Three wires, each 1.2 mm thick and lying side by side, leave a micro servo through its end wall. They need a part that keeps dust out and stops a tug on the lead from reaching the solder joints.

Measure X from the middle of the case toward that end. The wall's outer face is at X 10.25. Its inner face is a half circle of radius 3.6 about X 6.15. The opening through it is 4.6 wide and 2.6 high, closed on top by the flat edge of another case part when the lid is screwed on. Inside, the circuit board ends at X 7.9, level with the bottom of the opening, and the wires pass at mid-height of the opening.

Temperatures run from -10 to 60 °C. 1,500 a year; it is fitted by hand, before the lid.

The lid's screws can do the clamping, so the part only has to be soft and slightly too tall. It is silicone, pressed in a mould: 2.9 mm high for a 2.6 mm opening. That 0.3 mm of squeeze closes the gaps and grips the wires.

One slot, 3.6 x 1.2 mm with round ends, takes all three wires side by side. A blade on the mould's core forms it.

Against a pull, the body is 5.5 mm wide inside the wall and 4.6 mm in the opening, so a shoulder of 0.45 mm on each side bears on the wall. The shoulders follow the wall's curve to seat all over. Against a push, the inner face stands at X 8.0, only 0.1 mm from the board's end, which stops it. The outer end is flush with the case.

CAD program (CadQuery, mm):

```python
"""Lead grommet. The closed case squeezes it onto the lead. Its shoulders bear on the cover's round wall and take a pull; the board's end takes a push."""

import cadquery as cq

LENGTH = 20.5
WIDTH = 8.2
WALL = 0.5
ROOM_R = WIDTH / 2 - WALL
OUTPUT_X = (LENGTH - WIDTH) / 2
BOARD_END = 7.9
WIRE_D = 1.2
NOTCH_W = 4.6
GROMMET_X, GROMMET_W, GROMMET_H = BOARD_END + 0.1, 5.5, 2.9  # squeezed to 2.6 between the middle case and the cover's notch

room = cq.Workplane("XY").center(OUTPUT_X, 0).circle(ROOM_R).extrude(GROMMET_H / 2, both=True)
notch = cq.Workplane("XY", origin=(GROMMET_X, 0, 0)).box(
    LENGTH / 2 - GROMMET_X, NOTCH_W, GROMMET_H, centered=(False, True, True)
)
wires = cq.Workplane("YZ").slot2D(3 * WIRE_D, WIRE_D).extrude(LENGTH)

grommet = (
    cq.Workplane("XY", origin=(GROMMET_X, 0, 0))
    .box(WIDTH, GROMMET_W, GROMMET_H, centered=(False, True, True))
    .intersect(room)
    .union(notch)
    .cut(wires)
)

result = grommet
```
